A drawout breaker must not move while closed, nor stay closed between positions. This hand-lifted lever sees to both. Places are (y, z) in mm, forward from the rear panel and up from the floor.

It turns on a 16 stud at (100, 312), in a 3.5 gap between side plate and guide roller. Below it runs the cell's position plate, 6 thick with its top at z = 265; in each position a slot lies near y = 238. The racking arms push with up to 5 kN, either way.

The closed crossbar's lowest edge is at (213, 372); open, the bar stays forward of y = 233. The lever carries a pin of 8 at (193.5, 290.5), which trips the breaker once it has risen 8. That must happen before the slot is left. A fixed pin of 6, a slotted spring pin, at (215, 287) can limit the swing. Provide for a padlock. Indoor use; 300 a year.

One plate does it all: S235, 3 thick to run in the 3.5 gap, cut by laser, with a 24 wide flange bent along its top for the hand.

A tooth 15 deep drops into the slot. When the pin has risen 8, the tooth has risen 8 x 138 / 93.5 = 12, so the pin works the trip with 3 still engaged. Between positions the tooth rides on the plate and keeps it tripped.

A shoulder stands 1.5 under the closed crossbar. Lifting then raises the tooth by only about 2, and the pin by 1.5 x 93.5 / 113 = 1.2, too little to trip. So a closed breaker must be opened first; the pin then keeps it from closing.

Thrust on the tooth's rear flank would tend to swing it up and out. I undercut that flank by 26 degrees; if the slot's edge slopes to match, the thrust draws it down instead. The root is about 32 wide: 5000 / (32 x 3) = 52 MPa in shear. Holding 5 kN has still to be tested.

A curved slot round the fixed pin stops the swing just past 6.6 degrees, with the tooth just clear. The slot is 7 wide, since a slotted pin of 6 measures 6.4 to 6.7 before it is driven and stays spread outside its hole, and paint narrows the slot. A slot of 6.2 would be up to 0.5 too tight even unpainted; 7 leaves the thickest pin 0.3 for paint and play.

The padlock's hole is 8, at (269, 305). The lever alone can't be locked by it, since the side plate and the shelf on it end at z = 297. So I ask the shelf's designer for a lug 3 thick with the same hole, standing on the shelf from y = 260 to 280 and up to z = 314, flush with the side plate's outer face. It is welded only forward of y = 267, to clear the trip stop's foot. Until that lug is there, a padlock locks nothing. Paint follows once the trip pin is welded in.

The part in CadQuery (millimetres):

```python
"""Interlock lever. From its pivot, on its outer face. At each position the tooth drops through a slot in the cell's rail, and its undercut flank can't cam out.
The closed crossbar stands 1.5 over its shoulder; and the pin frees the latch while the tooth is still 3 deep."""

from math import atan2, cos, degrees, dist, radians, sin
import cadquery as cq


def turned(point, angle, about=(0, 0)):
    """The point, swung about another one."""
    u, v, a = point[0] - about[0], point[1] - about[1], radians(angle)
    return about[0] + u * cos(a) - v * sin(a), about[1] + u * sin(a) + v * cos(a)


def plus(a, b):
    return a[0] + b[0], a[1] + b[1]


def less(a, b):
    return a[0] - b[0], a[1] - b[1]


def heading(a, b):
    return degrees(atan2(b[1] - a[1], b[0] - a[0]))


AXLE_D = 16
ROLLER_AT = (100, 312)
INTERLOCK_PIN_AT = (193.5, 290.5)
INTERLOCK_PIN_D = 8
INTERLOCK_T, INTERLOCK_SWING, INTERLOCK_STOP = 3, 6.6, (215, 287)
INTERLOCK_BELLY, INTERLOCK_TOOTH, INTERLOCK_SHOULDER = -47, 15, 58.5
INTERLOCK_EDGE, INTERLOCK_FLANGE = ((-4, 33), (103, 64)), 24
RIGHT = (1, 0, 0)


def profile(corners, holes=()):
    """A flat outline, its corners (u, v, radius) rounded, with holes (u, v, diameter) cut."""
    points = [c[:2] for c in corners]
    sketch = cq.Sketch().polygon(points + points[:1])
    for u, v, radius in (c for c in corners if len(c) == 3):
        sketch = sketch.vertices(cq.selectors.NearestToPointSelector((u, v, 0))).fillet(radius).reset()
    for u, v, d in holes:
        sketch = sketch.push([(u, v)]).circle(d / 2, mode="s").reset()
    return sketch


start, end = INTERLOCK_EDGE
slope, stop = heading(start, end), less(INTERLOCK_STOP, ROLLER_AT)
under, tip = turned((0, -2 * INTERLOCK_T - 1), slope), INTERLOCK_BELLY - INTERLOCK_TOOTH
corners = [(-55, -20, 8), (-55, 12, 8), plus(start, under), plus(end, under), (113, INTERLOCK_SHOULDER), (122, INTERLOCK_SHOULDER, 4), (147, 34, 4), (155, 2, 4),
           (180, 2, 4), (180, -16, 4), (155, -22, 4), (153, tip, 2), (135, tip), (116, tip + 2.5, 1), (122, INTERLOCK_BELLY, 1), (85, INTERLOCK_BELLY, 8), (20, -20, 8)]
holes = [(0, 0, AXLE_D + 0.2), (169, -7, 8), (*less(INTERLOCK_PIN_AT, ROLLER_AT), INTERLOCK_PIN_D + 0.2)]
plate = cq.Workplane("YZ").placeSketch(profile(corners, holes)).extrude(INTERLOCK_T)

# the flange, bent with an inside radius of one thickness
across = cq.Plane((0, *end), RIGHT, (0, *less(start, end)))
section = [(INTERLOCK_FLANGE, 0), (0, 0, 2 * INTERLOCK_T), (0, -2 * INTERLOCK_T - 2),
           (INTERLOCK_T, -2 * INTERLOCK_T - 2), (INTERLOCK_T, -INTERLOCK_T, INTERLOCK_T), (INTERLOCK_FLANGE, -INTERLOCK_T)]
flange = cq.Workplane(across).placeSketch(profile(section)).extrude(dist(start, end))

# the arc slot, swept about the pivot; 7 wide, since the slotted pin of 6 stays spread outside its hole
reach, angle = dist((0, 0), stop), heading((0, 0), stop)
outer, inner = (reach + 7 / 2, 0), (reach - 7 / 2, 0)
middle, last = angle - INTERLOCK_SWING / 2, angle - INTERLOCK_SWING
slot = (
    cq.Workplane("YZ")
    .moveTo(*turned(outer, angle))
    .threePointArc(turned(outer, middle), turned(outer, last))
    .tangentArcPoint(turned(inner, last), relative=False)
    .threePointArc(turned(inner, middle), turned(inner, angle))
    .tangentArcPoint(turned(outer, angle), relative=False)
    .close()
    .extrude(INTERLOCK_T)
)

result = plate.union(flange).cut(slot)
```
